- Two parallel rods carry a pick-up head from above a dial out to a conveyor, and guide it.
- Datum: the end face that meets the head's cross bar, with the head over the dial; x along the rod, away from the dial.
- Cross bar: 12 thick, with a 9 mm hole for an M8 screw on the rod's axis.
- Guides: two fixed acetal bushes, bore 20.15, from x 309 to 340 and from x 423 to 454. They run dry.
- Motion: 250 mm toward +x and back, at 400 mm/s, every 8 s at most. Both bushes must guide at both ends of the stroke.
- Load: if the head comes down on an obstacle, its lift pushes the head up with 126 N, at x -55 and up to 56 mm to one side of the rods' middle. The rods are 150 apart.
- Splashes of foundation and washing water.
- 80 a year.

A dry plastic bush needs a hard, smooth, straight partner. Ground and chromed shafting is bought that way, so only the ends are worked: cut, faced, chamfered and, at one end, tapped.

- **Diameter 20 mm:** it runs in the 20.15 bushes. The worst bending is at the first bush, 309 + 55 = 364 mm from the load. With the load 56 mm off the middle, the nearer rod takes 126 × 131 / 150 = 110 N, or 110 × 364 = 40,000 N mm; divided by π × 20³ / 32 that is 51 N/mm², far below what this steel bears.
- **Length 440 mm:** with the head over the dial, the free end still reaches 17 mm into the far bush. A rod 20 mm shorter would drop out of it and leave the head on one bush.
- **M8 thread, 18 deep, in one end:** one screw pulls the cross bar against the faced end, and nothing stands out beyond the rod's diameter.
- **1 mm chamfers:** they lead the rod into the bushes without shaving the acetal.

The model, in build123d:

```python
"""Slide rod, drawn upright: the tapped end, which meets the cross bar, is z = 0, and the brief's x runs along z."""

from build123d import *

UP = (0, 0, 1)
ORIGIN = (0, 0, 0)
CUT = Mode.SUBTRACT
PITCH = {3: 0.5, 4: 0.7, 5: 0.8, 6: 1, 8: 1.25, 10: 1.5, 12: 1.75, 20: 2.5}
G38 = 16.66
TAP_DRILL = {3: 2.5, 4: 3.3, 5: 4.2, 6: 5, 8: 6.8, 10: 8.5, 12: 10.2, G38: 15.25}
SLIDE_ROD_D = 20
SLIDE_ROD_L = 440


def outline(corners, plane=Plane.XY):
    """A sketch through corners (u, v) or (u, v, radius)."""
    with BuildSketch() as sketch:
        Polygon(*[c[:2] for c in corners], align=None)
        for u, v, radius in (c for c in corners if len(c) > 2 and c[2]):
            fillet(sketch.vertices().sort_by_distance((u, v, 0))[0], radius)
    return plane * sketch.sketch


def facing(point, way):
    return Plane(origin=point, z_dir=way).location


def rounds(d, points, way, length, mode=Mode.ADD):
    with Locations(*[facing(p, way) for p in points]):
        Cylinder(d / 2, length, align=(Align.CENTER, Align.CENTER, Align.MIN), mode=mode)


def holes(d, points, way, depth):
    rounds(d, points, way, depth, CUT)


def tapped(m, points, way, depth):
    """Blind threads, drilled three pitches deeper."""
    holes(m, points, way, depth)
    holes(TAP_DRILL[m], points, way, depth + 3 * PITCH[m])


def turned(profile, mode=Mode.ADD):
    """A solid of revolution about z through corners (r, z) or (r, z, radius)."""
    revolve(outline(profile, Plane.XZ), Axis.Z, mode=mode)


def shaft(d, length, edge=0.5):
    turned([(0, 0), (d / 2 - edge, 0), (d / 2, edge), (d / 2, length - edge), (d / 2 - edge, length), (0, length)])


with BuildPart() as part:
    shaft(SLIDE_ROD_D, SLIDE_ROD_L, 1)
    tapped(8, [ORIGIN], UP, 18)

result = part.part
```
